- Air cylinder on top of a vacuum valve. Datum: its joint face, on a flange with a 32 mm bore; x, y from the axis.
- Stem: 12 mm, in a 12 × 14 × 15 press-in bush and a 12 × 2 O-ring; stops on this part 16 mm below datum.
- Spring, 22 to 30 mm across, pushes up at −1.5 mm with 705 N.
- Piston: 58.7 mm, 7 mm thick, underside travelling from +6 to +20 mm; ring groove 54.7 mm, cord 2.5.
- Air: 8 bar, G1/8 at −45°. A manifold on top, at +28 mm, takes it at (23.7, −23.7) and returns it at (28.9, −16.9).
- The bellows below breathes out at (35, 0).
- Screws: four M4 through, 70 mm circle, 60/120/240/300°; M2.5 below at (0, ±35); M3 on top at (−24.5, ±22), (0, ±34), and radius 34 at −18° and 40°.
- Cap: 78 mm inside, rim at +25.3 mm.
- 1,500 a year.

One turned piece of 6061 does bore, lid and stem guide. It is hard anodised, because a greased ring slides in it.

The bore is 59 mm, which squeezes the piston ring 14%, with a 1.5 mm lead-in. Its floor at 5 mm leaves the piston 1 mm clear. Outside it is 82 mm, so the wall is 11.5 mm thick and takes the screws and drillings; a 77.5 mm lip centres the cap.

Below, a 31.9 mm spigot centres the part and seats the spring, and a 20.5 mm boss reaches down 16 mm as the stem's stop. It holds the bush, with the O-ring in a groove beneath.

The G1/8 hole is 9.5 mm deep, meets the supply drilling and stops 1.2 mm short of the bore. Returning air comes down a 2.5 mm drilling and enters through a notch 1.5 mm high, cut from inside the bore just above the floor. A groove in the joint face and a 3 mm drilling let the bellows breathe.

CAD program (FreeCAD, mm):

```python
"""Cylinder."""

import FreeCAD as App
import Part
from FreeCAD import Vector
from math import cos, radians, sin, sqrt

EDGE, LEAD_IN = 0.3, 1.5  # broken edges; tapers that a seal slides over
PITCH = {2: 0.4, 2.5: 0.45, 3: 0.5, 4: 0.7, 8: 1.25}  # ISO metric coarse
CORE = {1.6: 1.25, 2: 1.6, 2.5: 2.05, 3: 2.5, 4: 3.3, 8: 6.8}
CLEAR = {2: 2.2, 2.5: 2.9, 3: 3.4, 4: 4.5}
SCREW = 3
SCREW_TAP = 8
SCREW_MOUTH = 3.5
BOLT = 4
BOLT_R = 35
BOLT_ANGLES = (60, 120, 240, 300)
FLANGE_BORE = 32
TIE = 2.5
TIE_ANGLES = (90, 270)
SPIGOT_D, SPIGOT = FLANGE_BORE - 0.1, 1.5  # centres the cylinder and seats the spring
RING_D, RING_H, RING_CHAMFER, CYLINDER_H = 82, 25, 0.5, 28
LIP_D = 77.5  # centres the cap
BORE_D, FLOOR = 59, 5
BOSS_D, BOSS_L, GLAND_D = 20.5, 16, 12.2
BUSH_D, BUSH_L = 14, 15
STEM_GROOVE_D = 15.4
STEM_GROOVE_W = 2.6
STEM_GROOVE_Z = -13
AIR_ANGLE, AIR_Z, AIR_MOUTH, SPOT_D, SPOT_R = -45, 12, 10, 16, 40.2
AIR_D = 9.73
AIR_CORE = 8.8
AIR_TAP = 8.1
AIR_DEEP = 9.5
FEED_D, FEED_R = 2.5, 33.5  # up the wall to the pilot, and down again
INLET_D, INLET_H, INLET_Z = 13, 1.5, FLOOR + 0.2  # side notch into the room under the piston
VENT_D, VENT_W, VENT_DEEP, VENT_FROM = 3, 4, 1, 12.5  # the bellows breathes into the cap
STANDOFF_R = 34
STANDOFF_ANGLES = (90, 270)
BASE_X, BASE_W, BASE_ROUND = -28.5, 52, 4
MANIFOLD_ANGLES = (-18, 40)
PILOT_PITCH = 3.8
PILOT_R = 29.3

UP, DOWN = Vector(0, 0, 1), Vector(0, 0, -1)


def polar(radius, angles):
    return [(radius * cos(radians(a)), radius * sin(radians(a))) for a in angles]


BOLTS, STANDOFFS = polar(BOLT_R, BOLT_ANGLES), polar(STANDOFF_R, STANDOFF_ANGLES)
TIES, MANIFOLD_SCREWS = polar(BOLT_R, TIE_ANGLES), polar(STANDOFF_R, MANIFOLD_ANGLES)
SUPPLY, PILOT_IN = polar(FEED_R, [AIR_ANGLE]) + polar(PILOT_R, [AIR_ANGLE])
PILOT_OUT = (PILOT_IN[0], PILOT_IN[1] + PILOT_PITCH)
DRIVE = (sqrt(FEED_R**2 - PILOT_OUT[1]**2), PILOT_OUT[1])
INLET = tuple(c * (1 - INLET_D / 2 / FEED_R) for c in DRIVE)
FEET = [(BASE_X + BASE_ROUND, side * (BASE_W / 2 - BASE_ROUND)) for side in (1, -1)]
AIR_PORT = Vector(*polar(SPOT_R, [AIR_ANGLE])[0], AIR_Z)
AIR_OUT = Vector(*polar(1, [AIR_ANGLE])[0], 0)
CYLINDER_UNDER = [(BOSS_D - 1, -BOSS_L), (BOSS_D, 1 - BOSS_L), (BOSS_D, -SPIGOT), (SPIGOT_D - 2 * EDGE, -SPIGOT),
                  (SPIGOT_D, EDGE - SPIGOT), (SPIGOT_D, 0), (RING_D - 2 * RING_CHAMFER, 0), (RING_D, RING_CHAMFER)]
CYLINDER_LIP = [(LIP_D - 1, CYLINDER_H), (LIP_D, CYLINDER_H - 1), (LIP_D, RING_H), (RING_D - 2 * EDGE, RING_H), (RING_D, RING_H - EDGE)]
CYLINDER_BORE = [(BORE_D + 1, CYLINDER_H), (BORE_D, CYLINDER_H - LEAD_IN), (BORE_D, FLOOR)]
BUSH_SEAT = [(BUSH_D + 2 * EDGE, FLOOR), (BUSH_D, FLOOR - 0.8), (BUSH_D, FLOOR - BUSH_L), (GLAND_D, FLOOR - BUSH_L), (GLAND_D, -BOSS_L)]


def half(*outline):
    """The half section of a round piece, from (diameter, height) corners."""
    points = [Vector(d / 2, 0, z) for d, z in outline]
    return Part.Face(Part.makePolygon(points + points[:1]))


def drilled(size, depth):
    """How deep the core hole of a blind thread goes."""
    return depth + 3 * PITCH[size]


def tapped(size, depth, at, direction):
    return [Part.makeCylinder(size / 2, depth, at, direction),
            Part.makeCylinder(CORE[size] / 2, drilled(size, depth), at, direction)]


def countersink(diameter, at, direction):
    """A 90 degree cone, widest at the mouth of the hole."""
    return Part.makeCone(diameter / 2, 0, diameter / 2, at, direction)


def slot(start, end, width, z):
    """A slot along x, from the centres of its round ends."""
    r = width / 2
    a, b = Vector(start, -r, z), Vector(end, -r, z)
    c, d = Vector(end, r, z), Vector(start, r, z)
    return Part.Face(Part.Wire([
        Part.LineSegment(a, b).toShape(),
        Part.Arc(b, Vector(end + r, 0, z), c).toShape(),
        Part.LineSegment(c, d).toShape(),
        Part.Arc(d, Vector(start - r, 0, z), a).toShape(),
    ]))


cylinder = half(*CYLINDER_UNDER, *CYLINDER_LIP[::-1], *CYLINDER_BORE, *BUSH_SEAT).revolve(Vector(0, 0, 0), UP, 360)

cuts = [Part.makeCylinder(STEM_GROOVE_D / 2, STEM_GROOVE_W, Vector(0, 0, STEM_GROOVE_Z - STEM_GROOVE_W / 2))]
for x, y in BOLTS:
    cuts.append(Part.makeCylinder(CLEAR[BOLT] / 2, CYLINDER_H + 2, Vector(x, y, -1)))
for x, y in FEET + STANDOFFS + MANIFOLD_SCREWS:
    top = Vector(x, y, CYLINDER_H)
    cuts += tapped(SCREW, SCREW_TAP, top, DOWN)
    cuts.append(countersink(SCREW_MOUTH, top, DOWN))
cuts.append(Part.makeCylinder(VENT_D / 2, CYLINDER_H + 2, Vector(BOLT_R, 0, -1)))
for (x, y), z in ((SUPPLY, AIR_Z), (DRIVE, INLET_Z)):
    cuts.append(Part.makeCylinder(FEED_D / 2, CYLINDER_H - z, Vector(x, y, z)))
cuts.append(Part.makeCylinder(INLET_D / 2, INLET_H, Vector(*INLET, INLET_Z)))
for x, y in TIES:
    cuts += tapped(TIE, SCREW_TAP, Vector(x, y, 0), UP)
cuts.append(slot(VENT_FROM, BOLT_R, VENT_W, -SPIGOT).extrude(Vector(0, 0, VENT_DEEP + SPIGOT)))
cuts.append(Part.makeCylinder(SPOT_D / 2, RING_D / 2, AIR_PORT, AIR_OUT))
cuts.append(Part.makeCylinder(AIR_D / 2, AIR_TAP, AIR_PORT, -AIR_OUT))
cuts.append(countersink(AIR_MOUTH, AIR_PORT, -AIR_OUT))
cuts.append(Part.makeCylinder(AIR_CORE / 2, AIR_DEEP, AIR_PORT, -AIR_OUT))

for tool in cuts:
    cylinder = cylinder.cut(tool)

result = cylinder.removeSplitter()
Part.show(result)
```
